The beam forms the top and long walls of a mower's electrical box and carries 51 N m of bending from the drive wheels, outdoors; 500 a year. From the axle's middle (x across, y back, z up) it meets a floor at z −51, y −72 to 115, and end plates at x ±326; its top, at z 55, takes M16 glands at (±225,−50), (±180,94), (±225,75), (−185,−50), (−265,−50), M20 at (170,−50), M6 bolts at (±282,21), (±282,97), and M3 standoffs 5 mm inside the corners of four boards 110 deep, centred on y 21.5: 70 wide at x ±160, 150 at −43, 80 at 78. The front wall takes M20 glands at x −240, −162, −120, 162, 240, z 32.5, M16 at (−70,−1), and M6 bolts at (56,−36), (56,−10); the rear wall an M25 socket at (−150,−1) and M12 switch at (−230,−1).

A box that is also a beam wants few seams, and none on top where rain lies. One sheet folded twice gives the roof and both long walls, a channel 652 mm long, 187 deep and 106 high.

The sheet is 5052-H32, which folds at a 3 mm inside radius and welds well to the floor and end plates. Bending does not set its thickness: the two walls alone give 2 × 3 × 106²/6 = 11,200 mm³, so 51 N m makes about 5 MPa. I take 3 mm so that pressed-in nuts and standoffs hold, and so that the glands clamp on a stiff face.

All holes are cut in the flat. Gland holes are 0.3 mm over their thread. The M6 points get 8.7 mm holes for closed-end clinch nuts, so no water follows a bolt inside. The standoffs press into 4.2 mm holes, and the boards hang from the roof, clear of any water on the floor.

The part in build123d (millimetres):

```python
"""Axle beam. Top and long walls of the electrical box; the origin is on the axle."""

from build123d import *

SIDES = (-1, 1)
MOUNTS = [(s * x, y, z) for x, y, z in ((346, -548, 328), (282, 56, 405)) for s in SIDES]  # where the mower's shell is bolted on, from the ground under the axle; the towers below the rear two stand on this roof
AXLE_Z = 216
GAUGE = 3
PLATE = 4
RAIL_X = 305
FRAME_Z = 161
BOX_X, BOX_Y, BOX_TOP = 330, (-72, 115), 271
BOX_MID = sum(BOX_Y) / 2
TOWER_FEET = (RAIL_X - MOUNTS[1][0], 35)
WINCH_BOLTS = [(56, 180), (56, 206)]
TRACTION_CARD, PERIPHERAL_BOARD, CUTTING_BOARD = (70, 110), (150, 110), (80, 110)
BOARDS = [(-160, TRACTION_CARD), (160, TRACTION_CARD), (-43, PERIPHERAL_BOARD), (78, CUTTING_BOARD)]
HEAD_GLAND_X, HEAD_GLAND_Z = (-240, -162, -120, 162, 240), 248.5
TOP_GLANDS = [(-225, -50), (225, -50), (-180, 94), (180, 94), (-185, -50), (-265, -50), (-225, 75), (225, 75)]  # four mounts, angle, wire, two for charging
HARNESS_GLAND, BATTERY_PORT_X, SWITCH_X, LIFT_GLAND_X, PORT_Z = (170, -50), -150, -230, -70, 215


def bent_section(points, gauge, bend=None):
    """A strip that lies to the left of a line through points; its inside radius is bend, or one thickness."""
    path, bend = [Vector(*p) for p in points], bend or gauge
    left = [Vector(0, 0, 1).cross(b - a).normalized() for a, b in zip(path, path[1:])]
    other = [p + (m + n) * (gauge / (1 + m.dot(n))) for p, m, n in zip(path, left[:1] + left, left + left[-1:])]
    face = Face(Wire.make_polygon(path + other[::-1]))
    for k in range(1, len(path) - 1):
        inside, outside = (other[k], path[k]) if left[k - 1].cross(left[k]).Z > 0 else (path[k], other[k])
        for corner, radius in ((inside, bend), (outside, bend + gauge)):
            face = face.fillet_2d(radius, [face.vertices().sort_by_distance(corner)[0]])
    return face


CLINCH = {5: (6.4, 8.7, 2), 6: (8.7, 11, 4)}  # shank, body, height


def board_screws(size):
    return [(s * (size[0] / 2 - 5), t * (size[1] / 2 - 5)) for s in SIDES for t in SIDES]


STANDOFFS = [(x + u, BOX_MID + v) for x, size in BOARDS for u, v in board_screws(size)]
TOWER_BOLTS = [(x, y - foot) for x, y, _ in MOUNTS[2:] for foot in TOWER_FEET]

(front, back), top, foot = BOX_Y, BOX_TOP - AXLE_Z, FRAME_Z + PLATE - AXLE_Z
with BuildPart() as beam:
    extrude(Plane.YZ * bent_section([(back, foot), (back, top), (front, top), (front, foot)], GAUGE), BOX_X - PLATE, both=True)
    with BuildSketch(Plane.XY.offset(top)):
        for spots, d in ((STANDOFFS, 4.2), (TOP_GLANDS, 16.3), ([HARNESS_GLAND], 20.3), (TOWER_BOLTS, CLINCH[6][0])):
            with Locations(*spots):
                Circle(d / 2)
    extrude(amount=-GAUGE, mode=Mode.SUBTRACT)
    with BuildSketch(Plane.XZ.offset(-front)):
        with Locations(*[(x, HEAD_GLAND_Z - AXLE_Z) for x in HEAD_GLAND_X]):
            Circle(20.3 / 2)
        with Locations((LIFT_GLAND_X, PORT_Z - AXLE_Z)):
            Circle(16.3 / 2)
        with Locations(*[(x, z - AXLE_Z) for x, z in WINCH_BOLTS]):
            Circle(CLINCH[6][0] / 2)
    extrude(amount=-GAUGE, mode=Mode.SUBTRACT)
    with BuildSketch(Plane.XZ.offset(-back)):
        for x, d in ((BATTERY_PORT_X, 25.3), (SWITCH_X, 12.3)):
            with Locations((x, PORT_Z - AXLE_Z)):
                Circle(d / 2)
    extrude(amount=GAUGE, mode=Mode.SUBTRACT)

result = beam.part
```
